A connector that fails its test has to leave the track sideways. Design the piece that pushes it out, 12 a year.

Zero is the connector's centre in x and y and the track's floor in z. Its glass-filled housing is 10 mm deep in y; contact tails stand out behind it to y 6.5, between z 2.9 and 3.3, and must not be touched. The piece reaches in through a window 9.2 mm wide, open from z 0 to z 5, in a wall whose outer face is at y 34. The floor ends at y -6.6; a ledge 1 mm lower runs on to y -16, and there the connector must tip over the edge into a chute.

The drive is a twin-rod air cylinder with 20 mm stroke and 79 N. Its tool plate, 40 mm wide and 15 mm high, stands at y 66 when drawn back, centred on x 11, z 8.5. Two M3 threads lie 16 mm either side of its middle.

The stroke has to carry the connector's centre past the edge. The tip starts at y 6, 1 mm behind the housing, and ends at y -14. The housing's centre is then at y -19, 3 mm beyond the edge, so it tips.

Only the lower part of the housing's back is free of tails. The nose is 7 mm wide and 4 mm high, but its first 3 mm are cut down to z 1.5. That leaves a tip 1 mm high, which pushes on the housing and passes under the tails. On the floor a cut to z 2.5 would do. On the ledge it would fail: the connector drops 1 mm, and its tails, which are then at z 1.9, would land on the tip. At z 1.5 the tip clears them by 0.4 mm.

A plate, 42 x 8 x 16.5 mm, joins the nose to the cylinder, which stands 11 mm to one side. The nose is 52 mm long, so the plate still stops 4 mm short of the wall. In the window it has 1.1 mm on either side.

The piece is O1, milled soft, hardened, and ground on seat and tip. The root of the nose has 2.8 mm radii at its sides. If the corner above the root and the one at the step behind the tip were sharp, they could crack in hardening, so both get a radius of 0.5 mm. The one above the root runs out into the side radii and is not drawn; an end mill with a corner radius of 0.5 mm leaves it there.

CAD program (CadQuery, mm):

```python
"""Ejector pusher.

The solid's origin is the middle of the plate's underside, at x 11, y 62, z 0.5 from the brief's zero.
The sizes below are in the track's frame, where the brief's zero lies at x -956, y 0, z 89.
"""

import cadquery as cq

CLEARANCE = {3: 3.4, 4: 4.5, 5: 5.5, 6: 6.6, 8: 9}
CYL_WIDE, CYL_THICK = 42, 17
TOOL_PITCH, TOOL_SCREW = 32, 3

NEST_PITCH, LOAD_NEST = 72, 1060
FLOOR_Z = 89
ROOF_Z = 94
TAIL_WAY, TAIL_Z = 9, 90.5  # as far as y 9 the nose is cut down to this z, for the contact tails, which drop 1 mm on the ledge
QUENCH_R = 0.5  # in inside corners, against cracks in hardening; above the nose's root the end mill's corner leaves it, undrawn
TOOL_T = 8
NOSE_Z, NECK_R = (FLOOR_Z + 0.5, ROOF_Z - 0.5), 2.8
REJECT_NEST = LOAD_NEST - 28 * NEST_PITCH
EJECTOR_X = -945
TOOL_Y = (58, 58 + TOOL_T)
TOOL_TOP = 106
NOSE_WIDE, NOSE_TIP = 7, 6

origin = (EJECTOR_X, sum(TOOL_Y) / 2, NOSE_Z[0])

plate = cq.Workplane(origin=origin).box(
    CYL_WIDE, TOOL_T, TOOL_TOP - NOSE_Z[0], centered=(True, True, False)
)
nose = cq.Workplane(origin=(REJECT_NEST, NOSE_TIP, NOSE_Z[0])).box(
    NOSE_WIDE, TOOL_Y[0] - NOSE_TIP, NOSE_Z[1] - NOSE_Z[0], centered=(True, False, False)
)
neck = cq.selectors.BoxSelector(
    (REJECT_NEST - NOSE_WIDE, TOOL_Y[0] - 0.1, NOSE_Z[0]),
    (REJECT_NEST + NOSE_WIDE, TOOL_Y[0] + 0.1, NOSE_Z[1]),
)
pusher = plate.union(nose).edges("|Z").edges(neck).fillet(NECK_R)

tail_way = cq.Workplane(origin=(REJECT_NEST, 0, TAIL_Z)).box(
    NOSE_WIDE, 2 * TAIL_WAY, NOSE_Z[1] - TAIL_Z, centered=(True, True, False)
)
step = cq.selectors.NearestToPointSelector((REJECT_NEST, TAIL_WAY, TAIL_Z))
pusher = pusher.cut(tail_way).edges("|X").edges(step).fillet(QUENCH_R)

screws = (
    cq.Workplane("XZ", origin=(EJECTOR_X, TOOL_Y[1], FLOOR_Z + CYL_THICK / 2))
    .rarray(TOOL_PITCH, 1, 2, 1)
    .circle(CLEARANCE[TOOL_SCREW] / 2)
    .extrude(TOOL_T)
)

result = pusher.cut(screws).translate(tuple(-v for v in origin))
```
